Design the main member of a track frame on a 700 kg tracked carrier. Lengths run aft from the sprocket axis, heights from that axis, and widths outward from the track's middle plane.

- Three 38.1 mm sleeves cross it at 490, 885 and 1,280 mm, at axis height. They carry it.
- A flat plate, 2.28 mm thick, closes its inner side; that plate's outer face is at 33.0 mm.
- It spans from 110 to 1,546 mm. From 1,315 mm aft it houses a sliding pack 95.0 mm high and 58.4 mm wide, whose corners are cut 13 mm at 45 degrees. The pack needs 0.8 mm of play each way.
- A limit screw under the slide must be reached at 1,526 mm, 62.6 mm out.
- Tyres rise to 54 mm below the axis. Stay within 105 mm outward.

The worst bending load is 3.4 kN upward at 135 mm. It works in mud and spray. Quantity: 80 a year.

The sliding pack fixes the inside at 95.8 x 59.2 mm. I fold a channel from 2.28 mm mild steel to that size and let the flat plate close it into a box. The laser can then cut every opening while the blank is flat.

An inside bend of 14 mm suits the pack's 13 mm corner cuts. The outside is 100.4 mm high, so the tyres pass 3.8 mm below.

The load acts 355 mm ahead of the first sleeve: 3.4 kN x 355 mm is about 1,210 Nm. The closed box has a section modulus of about 18,600 mm³ at the sleeve hole, so the stress is 65 MPa, well under S235's yield.

Eleven windows, 26 mm high, lie along the middle of the web, where bending stress is low. The sleeve holes are 38.5 mm. A 12 mm hole through top and bottom flange gives access to the limit screw.

Mud and spray come in by the windows, whose lower edges are 35 mm above the box's floor. With no opening in the lower flange ahead of the sliding pack, water would stand there and rust it. So two more 12 mm holes go through both flanges, at 150 and 1,250 mm, 62.6 mm out; both are far from the highly stressed section at the first sleeve. Both flanges have them, since the same beam is turned over for the carrier's other side. Once it is fitted, the upper two must be plugged, or mud falls in from the track above.

CAD program (CadQuery, mm):

```python
"""Side beam. x runs aft from the sprocket axis, y is the height from that axis, and z points outward from the track's middle plane."""

import cadquery as cq

BEAM_T = 2.28
PLATE_5 = 4.76
ARM_IN = 26
ARM_OUT = ARM_IN + PLATE_5
IDLER_X = 1624
TAKE_UP = (-45, 15)  # drawn right in, the idler frees 87 of track, enough to lift the guide lugs over it
SLIDE_W = 53.4
LINER_WEB = 2.5
SLIDE_PLAY = (0.5, 0.8)
COLLAR_X = IDLER_X + TAKE_UP[0] - 33
LIMIT_HEAD = 10
LIMIT_X = COLLAR_X - TAKE_UP[1] - LIMIT_HEAD / 2
BEAM_X, BEAM_H, BEAM_R, BEAM_INSIDE = (110, COLLAR_X), 100.4, 14, SLIDE_W + SLIDE_PLAY[1] + 2 * LINER_WEB  # a folded channel with a welded back, so that the laser cuts its windows
BEAM_IN = ARM_OUT + BEAM_T
BEAM_OUT, SLIDE_MID = BEAM_IN + BEAM_INSIDE + BEAM_T, BEAM_IN + BEAM_INSIDE / 2
BEAM_WINDOW_H = 26
WINDOW_FRAMES = {"Short window frame": ((148, 338), [(0, 44)]), "Long window frame": ((575, 980), [(0, 42), (62, 148), (168, 210)]), "End window frame": ((1358,), [(0, 40), (56, 136), (152, 172)])}
BRACKET_X = (490, 885, 1280)
SLEEVE_D = 38.1
DRAIN_D = 12
BEAM_DRAIN_X = (150, 1250)  # near both ends of the room ahead of the sliding pack


def rounded_bar(height, depth, r):
    """A bar along the beam, from its open side outward, with its two outer edges rounded."""
    return (
        cq.Workplane("XY", origin=(BEAM_X[0], 0, BEAM_IN))
        .box(BEAM_X[1] - BEAM_X[0], height, depth, centered=(False, True, False))
        .edges("|X and >Z")
        .fillet(r)
    )


def window(x0, x1, r=4, reach=7):
    return (
        cq.Workplane("XY", origin=((x0 + x1) / 2, 0, BEAM_OUT - reach))
        .rect(x1 - x0, BEAM_WINDOW_H)
        .extrude(2 * reach)
        .edges("|Z")
        .fillet(r)
    )


beam = rounded_bar(BEAM_H, BEAM_INSIDE + BEAM_T, BEAM_R + BEAM_T).cut(
    rounded_bar(BEAM_H - 2 * BEAM_T, BEAM_INSIDE, BEAM_R)
)

for starts, windows in WINDOW_FRAMES.values():
    for start in starts:
        for x0, x1 in windows:
            beam = beam.cut(window(start + x0, start + x1))

sleeve_holes = (
    cq.Workplane("XY", origin=(0, 0, BEAM_OUT))
    .pushPoints([(x, 0) for x in BRACKET_X])
    .circle((SLEEVE_D + 0.4) / 2)
    .extrude(7, both=True)
)
# the slide's limit screw goes in at LIMIT_X, and then a one-way valve
# of the others, the lower two let water out; the upper two are plugged once the beam is fitted
drain_holes = (
    cq.Workplane("XZ")
    .pushPoints([(x, SLIDE_MID) for x in (LIMIT_X, *BEAM_DRAIN_X)])
    .circle(DRAIN_D / 2)
    .extrude(BEAM_H, both=True)
)

result = beam.cut(sleeve_holes).cut(drain_holes)
```
